- Each leg of a floor-standing router needs a closed lower end that takes a levelling foot.
- The leg is steel tube, 100 mm square outside, with a 3 mm wall and 6 mm corner radius.
- The levelling foot is bought and has an M16 stud on the leg's centre line. It must be adjustable from below after the leg is closed.
- The machine weighs about 515 kg and carries 150 kg. On an uneven floor it may rock on two feet, so allow 3.3 kN on one.
- Nothing may stand out beyond the leg's sides.
- 800 a year, for workshop floors.

With 3.3 kN arriving at the centre and leaving through the tube's walls, the plate works in bending. It also has to hold the M16 thread, which settles the thickness: 16 mm gives one diameter of engagement, with no nut welded inside.

Taken as a strip 94 mm long between the walls and 84 mm wide beside the hole, it sees 3,300 x 94/4 = 78 N m. That is about 22 MPa, well within S235.

The outline is the tube's own, 100 mm square with 6 mm corners, so the weld can be ground flush. The plate is laser-cut and then tapped right through, which lets the stud run up into the hollow leg as the machine is levelled.

CAD program (CadQuery, mm):

```python
"""Foot plate."""

import cadquery as cq

LEG = 100
LEG_R = 6
FOOT_T = 16
FOOT_THREAD = 16


def tube_cap(w, h, r, t):
    """A plate that is welded onto the end of a tube and ground flush."""
    return cq.Workplane("XY").rect(w, h).extrude(t).edges("|Z").fillet(r)


result = (
    tube_cap(LEG, LEG, LEG_R, FOOT_T)
    .faces(">Z")
    .workplane()
    .hole(FOOT_THREAD)  # for a levelling foot
)
```
